This panel closes the outlet end of a fan module, carries its handle and stops it in the bay. Positions are (x, z) from the fan's axis, x right seen from inside the module, z up.

The shell behind it is 84 mm wide, from z -42.8 to 42, with M3 threads at (0, 37.2), (±37.2, ±25) and (27.5, -38). The bay's stop is a flat face below z -42.8. Rubber fan mounts need 4.4 mm holes on a 71.5 mm square. The handle's feet stand at (±27.9, -20) and take 3 mm screws from inside; a user may pull with 150 N. A snap-in lamp needs a 4 mm hole at (19.5, -39).

A spring latch 20 mm wide passes out at the bottom, its top at z -41.5. It must be free to rise 3.5 mm there, then be halted. Air from an 80 mm fan leaves through this panel, but a 6 mm rod must not enter. We build 60,000 a year.

The panel has to be open to air yet carry 150 N from the handle, so it is S355 steel, 1.2 mm thick, stamped flat in a progressive die and zinc plated. Hexagons 5 mm across flats keep the rod out. Their webs are one sheet thickness, 1.2 mm, which leaves 65% of the pattern open. The pattern skips the area round every screw, mount and handle foot, so that those keep solid metal.

The plate runs 2 mm below the shell's floor, and this lip meets the bay's stop. A notch 24.4 mm wide splits the lip for the latch. Its top edge at z -37.9 halts the leaf after about 3.5 mm.

Shell screws are countersunk from outside and handle screws from inside, so the inner face lies flat on the shell. Sinks 0.6 mm deep leave half the thickness under each head.

The part in CadQuery (millimetres):

```python
"""Rear plate."""

from math import cos, hypot, radians, sin, sqrt, tan
import cadquery as cq

SHEET = 0.8
SIDE, ROOF, FLOOR, DEPTH = 42, 42, 42.8, 80  # outer faces
REAR_SCREW = 4.8
REAR_TAB_X, REAR_TAB_Z = 27.5, 25  # of the floor, of the sides
SINK, SINK_DEEP = 5.6, 0.6
HEX = 5
LEAF = 0.5
LEAF_Z = -FLOOR + SHEET
LATCH_NOTCH = 24.4
LEAF_ROOT = 60
LATCH_SWING = 9.5
PLATE, PLATE_R, STOP_LIP = 1.2, 2, 2  # thin, so that webs of one thickness leave over 40% of it open
REAR_PITCH, REAR_FIELD = HEX + PLATE, 39
REAR_SCREWS = [(0, ROOF - REAR_SCREW), *((x * (SIDE - REAR_SCREW), z * REAR_TAB_Z) for x in (-1, 1) for z in (1, -1)), (REAR_TAB_X, REAR_SCREW - FLOOR)]
LATCH_STOP = LEAF_Z + LEAF / cos(radians(LATCH_SWING)) + (DEPTH + PLATE - LEAF_ROOT) * tan(radians(LATCH_SWING))
LAMP_X = 19.5
LAMP_Z = -39
LAMP_HOLE = 4
HANDLE_Z = -20  # low, so that it pushes near the height of the electrical connector at the module's inlet end, and one hand pinches it and the latch
HANDLE_SPAN = 9 * REAR_PITCH
FAN_HOLES = 71.5
MOUNT_HOLE = 4.4
MOUNTS = [(x * FAN_HOLES / 2, z * FAN_HOLES / 2) for z in (1, -1) for x in (-1, 1)]
FRONT = cq.Plane.named("XZ", (0, DEPTH, 0))


def honeycomb(field, pitch, first_row, clear_of, by):
    """Hexagons in a field, cut short at its border; slivers and those next to other holes are left out."""
    corner = HEX / sqrt(3)
    hexagon = [(corner * sin(radians(a)), corner * cos(radians(a))) for a in range(0, 360, 60)]
    cell = cq.Workplane(FRONT).polyline(hexagon).close().extrude(-PLATE)
    cells = [
        cell.translate(((i + j % 2 / 2) * pitch, 0, (first_row + j) * pitch * sqrt(3) / 2)).val()
        for i in range(-7, 7)
        for j in range(-7, 9)
    ]
    holes = field.intersect(cq.Workplane().newObject(cells)).solids()

    def is_kept(hole):
        c = hole.Center()
        return hole.Volume() / PLATE > HEX**2 / 4 and all(hypot(c.x - x, c.z - z) > by for x, z in clear_of)

    return holes.filter(is_kept)


def outlet_vents():
    land_top = LATCH_STOP + 2 * PLATE
    land = (
        cq.Workplane(FRONT)
        .moveTo(0, (land_top - REAR_FIELD) / 2)
        .rect(6 * REAR_PITCH, land_top + REAR_FIELD)
        .extrude(-PLATE)
    )
    field = cq.Workplane(FRONT).rect(2 * REAR_FIELD, 2 * REAR_FIELD).extrude(-PLATE).cut(land)
    feet = [(s * HANDLE_SPAN / 2, HANDLE_Z) for s in (-1, 1)]
    return honeycomb(field, REAR_PITCH, 0, [*MOUNTS, *REAR_SCREWS, *feet, (LAMP_X, LAMP_Z)], 6.8)


def plate_outline():
    """The rear plate seen from the front; its foot stands below the floor and stops the module in the bay."""
    foot = -FLOOR - STOP_LIP
    right = [(LATCH_NOTCH / 2, LATCH_STOP), (LATCH_NOTCH / 2, foot), (SIDE, foot), (SIDE, ROOF)]
    return right + [(-x, z) for x, z in reversed(right)]


plate = (
    cq.Workplane(FRONT)
    .polyline(plate_outline())
    .close()
    .extrude(-PLATE)
    .edges("|Y")
    .filter(lambda e: abs(e.Center().z - LATCH_STOP) > 1)
    .fillet(PLATE_R)
    .pushPoints(MOUNTS)  # 80 mm fan seat
    .hole(MOUNT_HOLE)
    .pushPoints([(LAMP_X, LAMP_Z)])
    .hole(LAMP_HOLE)
    .pushPoints([(s * HANDLE_SPAN / 2, HANDLE_Z) for s in (-1, 1)])
    .cskHole(SINK - 2 * SINK_DEEP, SINK, 90)
    .copyWorkplane(cq.Workplane("ZX", origin=(0, DEPTH + PLATE, 0)))
    .pushPoints([(z, x) for x, z in REAR_SCREWS])
    .cskHole(SINK - 2 * SINK_DEEP, SINK, 90)
    .cut(outlet_vents())
)

result = plate
```
